Two of these carry the foot of a lift-off cabinet door that weighs about 4.3 kg. They are fixed to a sill of 40 mm square steel tube, with 4 mm walls and corners of 6 mm outside radius. Take its outer face and its underside as datums. The door's bottom flange is 1.5 mm thick, with its lower face 15 mm below the sill's underside and its inner edge 5 mm out from the sill's face. It has a slot for each hook, 9 mm along the door by 5.4 mm across, centred 11.5 mm out. The lower edge of the cover above hangs only 3 mm over the door's top and 6.5 mm outside its face, so the top must tilt outward under it before the door is lifted off. Yearly need: 480.

The door has to sit at a set height, find its place, and still tilt. A flat profile does all three, so the hook is laser-cut from 4 mm S235 with no bends.

A level shoulder 15 mm below the sill carries the strip of flange inside the slot. From it rises a finger 7 mm high, 4.4 mm wide at the root and 1.2 mm at the tip. The root leaves 0.5 mm on each side across the slot, which keeps the door in line. The taper lets the flange rock as the top swings out. Along the door there are 2.5 mm free on each side for welding error.

The hook has two edges against the sill, 20 mm underneath and 25 mm up the outer face. Past the tube's rounded corner 14 mm and 19 mm of them touch, so it squares itself for welding. The upright tab is 4 mm wide and clears the door's flange by 1 mm.

The part in CadQuery (millimetres):

```python
"""Door hook. x runs outward from the sill's outer face, and y upward from the shoulder, which lies PLATE_T below the sill's underside."""

import cadquery as cq

HOOK_T = 4
HOOK_OUT = 11.5
HOOK_FINGER = 4.4
HOOK_TIP = 1.2
PLATE_T = 15

near, far = HOOK_OUT - HOOK_FINGER / 2, HOOK_OUT + HOOK_FINGER / 2
hook = (
    cq.Workplane("XY")
    .polyline([(-20, PLATE_T), (-20, 5), (-8, -7), (far, -7), (far, 0), (HOOK_OUT + HOOK_TIP / 2, 7), (HOOK_OUT - HOOK_TIP / 2, 7), (near, 0),
               (4, 0), (4, PLATE_T + 25), (0, PLATE_T + 25), (0, PLATE_T)])
    .close()
    .extrude(HOOK_T / 2, both=True)
)

result = hook
```
